The fixed bearing of a servo motor sits in a flange and must be clamped there from behind. Datum: the bearing's rear face.

The bearing is 30 x 62 x 16 mm. Only its outer ring may be touched, which at this face lies outside 53 mm diameter. The ring stands 0.3 mm out of the flange. A shaft collar of 39 mm turns in the middle. The flange offers four blind M4 threads on a 74 mm circle, 9 mm deep, and the room around is 116 mm in diameter. End caps of the winding begin 5.2 mm behind the datum, outside radius 40, or 41 in line with the threads.

Shaft thrust of up to 490 N pushes the bearing against this part. It lives inside the sealed motor. Yearly need: 5,000.

A flat ring does the whole job, so it is blanked and pierced at one stroke from 4 mm S355 and zinc plated.

The bore is 55 mm. It laps the bearing's outer ring by 3.5 mm all round, stays off the seal and the inner ring, and clears the turning collar by 8 mm. Four 4.5 mm holes take the M4 screws, and the outside is 91 mm.

Because the bearing stands proud, the ring clamps it and not the flange. At 0.8 N m each screw pulls about 1 kN, so 4 kN hold the bearing against 490 N of thrust. The screws pull 6 mm outside the bearing's edge. Nothing keeps the plate from tilting there, so it resists as a hoop: 4 kN x 6 mm / 2π gives 3.8 N m in its section, which is 18 x 4 mm less a 4.5 mm hole. With the pull taken as even all round, that is about 106 MPa, under a third of yield. The plate ends 1.2 mm short of the winding's end caps, and low screw heads, which reach out to radius 40.8, pass just inside them.

The part in CadQuery (millimetres):

```python
"""Bearing keeper."""

import cadquery as cq

KEEPER_D, KEEPER_BORE, KEEPER_T, KEEPER_PCD = 91, 55, 4, 74

result = (
    cq.Workplane("XY")
    .circle(KEEPER_D / 2)
    .circle(KEEPER_BORE / 2)
    .extrude(KEEPER_T)
    .faces(">Z")
    .workplane(origin=(0, 0, KEEPER_T))
    .polarArray(KEEPER_PCD / 2, 45, 360, 4)
    .hole(4.5)
)
```
